Design the short wall beam that sits beside the striking tooth in a sixteen-sided spinning ring. Two of them, one above and one below a three-hole beam, make a stack.

Measure from the axis at the free end. Pins of 4.8 mm tie the stack together at 0, 8 and 16 mm; each has a 6.0 mm collar and a 5.5 mm lip that need a recess 0.8 mm deep at the mouths. At 24 mm an upright cross axle, 4.78 mm across with 1.84 mm arms, is the stack's only hold on the ring. That axle belongs to the next side, so its cross is turned 22.5° from this beam's length, anticlockwise from above.

Another upright axle, 4.8 mm thick, stands at -8 mm; stay clear of it. Layers are 8.0 mm apart. At 630 rpm the stack tries to swing out, with about 10 N mm on each beam. The axle is pushed in by hand. We need 10,000 a year.

The stack hangs on one axle, so with a round hole there it would swing out as soon as the ring spins. The hole at 24 mm is therefore a cross, turned by the same 22.5° as the axle.

Its flanks have 0.02 mm of play and carry the 10 N mm. One pair of tips grips at 4.70 mm, and the other is free at 4.82 mm, so the beam's end springs oval and the axle still goes in by hand.

The other three holes are 4.9 mm round, recessed 6.2 x 0.8 mm for the pins. The body is 7.4 mm wide and 7.8 mm high. Its round free end stops at -3.7 mm, 1.9 mm short of the neighbouring axle.

It is moulded in ABS and parted at half height. Every hole opens from its waist, so the turned cross needs no slide.

CAD program (FreeCAD, mm):

```python
"""Wall end beam. The short beam ahead of the tooth: its cross hole keys it to the next side's axle."""

import math
import FreeCAD as App
import Part
from FreeCAD import Vector

PITCH = 8.0
BEAM_W = 7.4
BEAM_H = 7.8
HOLE, RECESS, RECESS_DEEP = 4.9, 6.2, 0.8  # round hole, and the recess at each of its mouths
CROSS = 4.82
CROSS_ARM = 1.86
CROSS_GRIP = 4.7  # across the one pair of a cross hole's tips that grips
SEAT = (PITCH - BEAM_H) / 2 + RECESS_DEEP  # from a grid plane to the floor of a recess
POCKET_W, POCKET_SIDE, POCKET_DEEP = 2.0, 2.6, 2.6  # the two small pockets between neighbouring holes
DRAFT = 0.6
SLOPE = math.tan(math.radians(DRAFT))
SIDES = 16
BEND = 360 / SIDES
Z = Vector(0, 0, 1)


def polygon_face(points):
    return Part.Face(Part.makePolygon(points + points[:1]))


def both_ends(half):
    """A profile (r, z) and its mirror image below z = 0."""
    return half + [(r, -z) for r, z in reversed(half) if z]


def round_hole():
    floor, mouth = PITCH / 2 - SEAT, BEAM_H / 2 + 0.02
    profile = both_ends([(HOLE / 2, 0), (HOLE / 2 + floor * SLOPE, floor), (RECESS / 2 - 0.02, floor), (RECESS / 2, mouth), (0, mouth)])
    return polygon_face([Vector(r, 0, z) for r, z in profile]).revolve(Vector(), Z, 360)


def cross_seat(z):
    """The section of a cross hole. Its flanks carry the torque; only the tips on y grip, so that the hub springs oval over the axle."""
    wider = 2 * abs(z) * SLOPE
    a = (CROSS_ARM + wider) / 2
    rx, ry = (CROSS + wider) / 2, (CROSS_GRIP + wider) / 2
    tx, ty = math.sqrt(rx**2 - a**2), math.sqrt(ry**2 - a**2)

    def line(x1, y1, x2, y2):
        return Part.LineSegment(Vector(x1, y1, z), Vector(x2, y2, z)).toShape()

    def tip(x1, y1, x2, y2, x3, y3):
        return Part.Arc(Vector(x1, y1, z), Vector(x2, y2, z), Vector(x3, y3, z)).toShape()

    return Part.Wire([
        tip(tx, -a, rx, 0, tx, a),
        line(tx, a, a, a),
        line(a, a, a, ty),
        tip(a, ty, 0, ry, -a, ty),
        line(-a, ty, -a, a),
        line(-a, a, -tx, a),
        tip(-tx, a, -rx, 0, -tx, -a),
        line(-tx, -a, -a, -a),
        line(-a, -a, -a, -ty),
        tip(-a, -ty, 0, -ry, a, -ty),
        line(a, -ty, a, -a),
        line(a, -a, tx, -a),
    ])


def cross_hole():
    """Opens from its waist to both mouths."""
    half = BEAM_H / 2 + 0.02
    return Part.makeLoft([cross_seat(-half), cross_seat(0), cross_seat(half)], True, True)


def pockets():
    tip = 0.6
    half_w, long = POCKET_W / 2, POCKET_SIDE - tip

    def section(inset, z):
        side = POCKET_SIDE - inset
        point = tip + inset * math.hypot(half_w, long) / half_w
        w = (side - point) * half_w / long
        return Part.makePolygon([Vector(-w, side, z), Vector(0, point, z), Vector(w, side, z), Vector(-w, side, z)])

    top = BEAM_H / 2
    inset = POCKET_DEEP * math.tan(math.radians(1))
    pocket = Part.makeLoft([section(inset, top - POCKET_DEEP), section(0, top)], True, True)
    pair = [pocket, pocket.mirror(Vector(), Vector(0, 1, 0))]
    return pair + [p.mirror(Vector(), Z) for p in pair]


def link(length):
    """A round-ended bar along x, drafted from its middle to both faces."""
    half = BEAM_H / 2
    w = BEAM_W / 2
    top = w - half * SLOPE
    section = [(-top, -half), (top, -half), (w, 0), (top, half), (-top, half), (-w, 0)]
    middle = polygon_face([Vector(0, y, z) for y, z in section]).extrude(Vector(length, 0, 0))
    half_section = [(0, -half), (top, -half), (w, 0), (top, half), (0, half)]
    end = polygon_face([Vector(0, y, z) for y, z in half_section]).revolve(Vector(), Z, 180)
    other_end = end.mirror(Vector(length / 2, 0, 0), Vector(1, 0, 0))
    return middle.multiFuse([end, other_end]).removeSplitter()


beam = link(3 * PITCH)

for n in range(3):
    beam = beam.cut(round_hole().translated(Vector(n * PITCH, 0, 0)))

keyed = cross_hole()
keyed.Placement = App.Placement(Vector(3 * PITCH, 0, 0), App.Rotation(Z, BEND))
beam = beam.cut(keyed)

# Pockets between neighbouring upright holes.
for n in range(3):
    for pocket in pockets():
        beam = beam.cut(pocket.translated(Vector((n + 0.5) * PITCH, 0, 0)))

result = beam
Part.show(result)
```
